A laboratory vacuum pump of about 10 kg needs a stand, 1,500 a year; its motor, 123 mm across with a 120 mm flange on top, stands upright under the crankcase, and its fan draws air through a 90 mm grille facing down, 41 mm above the bench. From the motor axis and the bench, the stand meets two M6 pads 74 mm behind, ±20 mm across and 110 mm up, two M5 holes in the crankcase's front 47.5 mm ahead, ±59 mm across and 207.5 mm up, and a separator bracket 80 mm ahead with M4 holes ±33 mm across and 139 mm up. Bracket loads act 161 mm ahead, 10 N at each of two flasks plus an 80 N hose push, sized as 100 N; it stands on 15 mm feet with M5 studs and must end behind the flasks, 108 mm ahead.

The stand has to tie motor, crankcase and bracket together and leave the fan free. One 3 mm steel sheet does it, laser cut, folded five times and powder coated, with no welds. The base lies 15 to 18 mm above the bench, so 23 mm stays open under the grille, and a 96 mm hole lets air in from below.

The front wall stands 80 mm ahead to pass the motor, then steps back into two arms on the crankcase. The 95 mm gap between them clears the round flange, which stands 12.5 mm ahead of the crankcase's face. Slots for the rear screws take up the scatter of the bends.

The bracket brings (100 + 20) N × 81 mm = 9.7 N·m into the wall; stiffness is to be tested. The front feet stay behind the flasks, at 84 mm. An 80 N push then tips with (80 + 20) × 77 mm = 7.7 N·m against at most 98 N × 84 mm = 8.2 N·m, so the user should steady the pump.

The part in OpenSCAD (millimetres):

```openscad
// Stand.

$fn = 96;
eps = 0.01;

AXIS_Z = 242.5;
BLOCK = 95;
HALF = BLOCK / 2;
SEAT_Z = -23.5;
ARM_X = 59;
ARM_Z = -35;
MOTOR_Z = AXIS_Z + SEAT_Z;
PAD_X = 20;  // tapped pads at the back
PAD_Z = 110;
STAND_T = 3;
STAND_W = 160;
WAIST_W = 84;
FOOT_H = 15;
REAR_Y = 74;
FRONT_Y = -80;
AIR_HOLE = 96;
KNEE_Z = 76;
HIP_Z = 156;
ARM_FOOT = 191;
FEET = [for (x = [-66, 66], y = [-84, 60]) [x, y]];
HOLDER_SCREW_X = 33;
HOLDER_SCREW_Z = 139;

BACK_TOP = PAD_Z + 12;
BACK_MID = REAR_Y + STAND_T / 2;
BASE_MID = FOOT_H + STAND_T / 2;
WALL_MID = FRONT_Y + STAND_T / 2;
ARM_MID = -HALF - STAND_T / 2;

// Sheet whose middle follows (y, z) corners
radius = STAND_T;  // inside of each bend
k = 0.38;
corners = [[BACK_MID, BACK_TOP], [BACK_MID, BASE_MID], [-104, BASE_MID],
           [WALL_MID, KNEE_Z], [WALL_MID, HIP_Z], [ARM_MID, ARM_FOOT], [ARM_MID, MOTOR_Z]];
legs = [for (i = [0 : len(corners) - 2]) corners[i + 1] - corners[i]];
angles = [for (i = [0 : len(legs) - 2]) let (a = legs[i], b = legs[i + 1])
          atan2(a.x * b.y - a.y * b.x, a * b)];

// Positions along the flat's y
function setback(i) = (radius + STAND_T / 2) * tan(abs(angles[i]) / 2);
function allowance(i) = abs(angles[i]) * PI / 180 * (radius + k * STAND_T);
function run(i) = i == 0 ? 0 : bend_end(i - 1) - setback(i - 1);  // where each leg counts from
function bend_start(i) = run(i) + norm(legs[i]) - setback(i);
function bend_end(i) = bend_start(i) + allowance(i);

// Bends, from the back's top to the arms
back = 0;
toe = 1;
knee = 2;
hip = 3;
shoulder = 4;

motor_axis = bend_end(back) + REAR_Y - radius;
wide = STAND_W / 2;
waist = WAIST_W / 2;
arm = 2 * ARM_X - HALF;
top = run(len(legs) - 1) + norm(legs[len(legs) - 1]);

module outline() {
    side = [[waist, 0], [waist, bend_start(back) - 50], [wide, bend_start(back) - 2],
            [wide, bend_end(toe) + 4], [wide - 3, bend_end(toe) + 24],
            [waist, bend_start(knee) - 2], [waist, bend_end(hip) + 2],
            [arm, bend_end(hip) + 24], [arm, top]];
    offset(r = -2) offset(delta = 2)
        offset(r = 2) offset(delta = -2)
            polygon(concat(side, [for (i = [len(side) - 1 : -1 : 0]) [-side[i].x, side[i].y]]));
}

module stand_flat() {
    difference() {
        outline();
        // gap between the arms
        translate([0, bend_start(shoulder) - 25 + HALF])
            offset(r = 24) square(BLOCK - 2 * 24, center = true);
        translate([0, motor_axis])
            circle(d = AIR_HOLE, $fn = 192);
        for (p = FEET)
            translate([p.x, motor_axis - p.y]) circle(r = 2.75);
        // slots take up the scatter of the bends
        for (x = [-PAD_X, PAD_X])
            hull()
                for (y = [-2, 2])
                    translate([x, BACK_TOP - PAD_Z + y]) circle(d = 6.6);
        for (x = [-ARM_X, ARM_X])
            translate([x, top + ARM_Z - SEAT_Z]) circle(d = 6);
        for (x = [-HOLDER_SCREW_X, HOLDER_SCREW_X])
            translate([x, run(3) + HOLDER_SCREW_Z - KNEE_Z]) circle(d = 4.5);
    }
}

// Moves the flat so that leg i lies in its folded place
module place(i) {
    translate([0, corners[i].x, corners[i].y])
        rotate([atan2(legs[i].y, legs[i].x), 0, 0])
            translate([0, -run(i), 0])
                children();
}

module leg(i) {
    start = i == 0 ? -1 : bend_end(i - 1) - eps;
    end = i == len(legs) - 1 ? top + 1 : bend_start(i) + eps;
    place(i)
        linear_extrude(height = STAND_T, center = true)
            intersection() {
                stand_flat();
                translate([-wide - 1, start]) square([STAND_W + 2, end - start]);
            }
}

// Bend after leg i, from x over a width
module bend(i, x, width) {
    angle = angles[i];
    place(i)
        translate([0, bend_start(i), sign(angle) * (radius + STAND_T / 2)])
            rotate([90, 0, 90])
                rotate([0, 0, angle > 0 ? -90 : 90 + angle])
                    rotate_extrude(angle = abs(angle))
                        translate([radius, x]) square([STAND_T, width]);
}

union() {
    for (i = [0 : len(legs) - 1]) leg(i);
    for (i = [back, toe]) bend(i, -wide, STAND_W);
    for (i = [knee, hip]) bend(i, -waist, WAIST_W);
    for (x = [-arm, HALF]) bend(shoulder, x, arm - HALF);
}
```
